Heights are measured down from shelf level.
- The part supports a perforated sheet from below, front to rear, in a cleanroom rack.
- It is welded between two rails of 304 tube, 25 mm square with 1.5 mm walls, whose tops are at shelf level and whose facing sides are 575 mm apart. It stands at most 400 mm from a post.
- The sheet's underside is at 1.5. Along this part's line its 10 mm holes are centred 12.5 mm either side of the middle and every 25 mm beyond.
- The sheet's edges are folded down to 12, and the folds stand 283 to 284.5 mm from the middle.
- Load: 153 N, evenly spread, with at most 1.5 mm of sag. The sheet carries 500 N over its length of 1,144 mm, and up to 350 mm of that rests on this part.
- Liquid must rinse between this part and the sheet.
- Nothing may hang below the rails.
- 3,200 a year.

A flat on edge is stiff for its weight and has almost no ledge. In 3 mm 304 with a 17 mm deep body, the sag would be 5 × 153 × 575³ / (384 × 193,000 × 1,228) = 1.60 mm with pinned ends, 0.10 mm too much. But the rails hold the welded ends. A moment of 1,500 N·mm at each end lifts the middle by 1,500 × 575² / (8 × 193,000 × 1,228) = 0.26 mm, to a sag of 1.34 mm. It twists a rail by only 1,500 × 400 / (75,000 × 19,500) = 0.0004 rad, while the bar's ends would still slope by (153 × 575² / 24 − 1,500 × 575 / 2) / (193,000 × 1,228) = 0.007 rad, so the true moment is higher and the sag smaller.

The body lies 4 mm below the sheet, so liquid runs between them. Only seven pads, each 8 mm long, rise to touch it. At 75 mm pitch they all fall between holes, 3.5 mm from the nearest edge, which leaves metal to weld.

The ends drop to toes 10 mm high, which pass 0.5 mm under the sheet's folds, a gap that the weld fills. These are the weakest section: with rigid ends, 153 × 575 / 12 / 50 = 147 MPa, safe for 304. Radii of 1.5 mm ease the corners at the toes and pads.

Laser cutting makes this outline in one pass without tooling.

The model, in CadQuery:

```python
"""Stiffener. Flat bar on edge between the long rails. The pan lies on its pads, and its toes pass under the folds.
X runs from front to rear, and Y runs up from the bar's lower edge, which is 22.5 mm below shelf level."""

import cadquery as cq

DEPTH = 625
TUBE = 25
SPAN_Y = DEPTH - 2 * TUBE
PERF_PITCH = 25
RIB_T = 3
RIB_H = 21
RIB_TOE = 10
RIB_NOTCH = 10
PADS, PAD_PITCH, PAD_L, PAD_H = 7, 3 * PERF_PITCH, 8, 4  # they meet the deck only between its holes

LOW = (True, False, False)
bar = cq.Workplane("XY").box(SPAN_Y - 2 * RIB_NOTCH, RIB_H - PAD_H, RIB_T, centered=LOW)
pads = cq.Workplane("XY").rarray(PAD_PITCH, 1, PADS, 1).box(PAD_L, RIB_H, RIB_T, centered=LOW)

# inner corners at the toes and at the feet of the pads
toe_x = SPAN_Y / 2 - RIB_NOTCH / 2
pad_x = SPAN_Y / 2 - 2 * RIB_NOTCH
toe_corners = cq.selectors.BoxSelector((-toe_x, RIB_TOE - 1, 0), (toe_x, RIB_TOE + 1, RIB_T))
pad_corners = cq.selectors.BoxSelector((-pad_x, RIB_H - PAD_H - 1, 0), (pad_x, RIB_H - PAD_H + 1, RIB_T))

rib = (
    cq.Workplane("XY")
    .box(SPAN_Y, RIB_TOE, RIB_T, centered=LOW)
    .union(bar)
    .union(pads)
    .edges("|Z")
    .edges(toe_corners + pad_corners)
    .fillet(RIB_T / 2)
)

result = rib
```
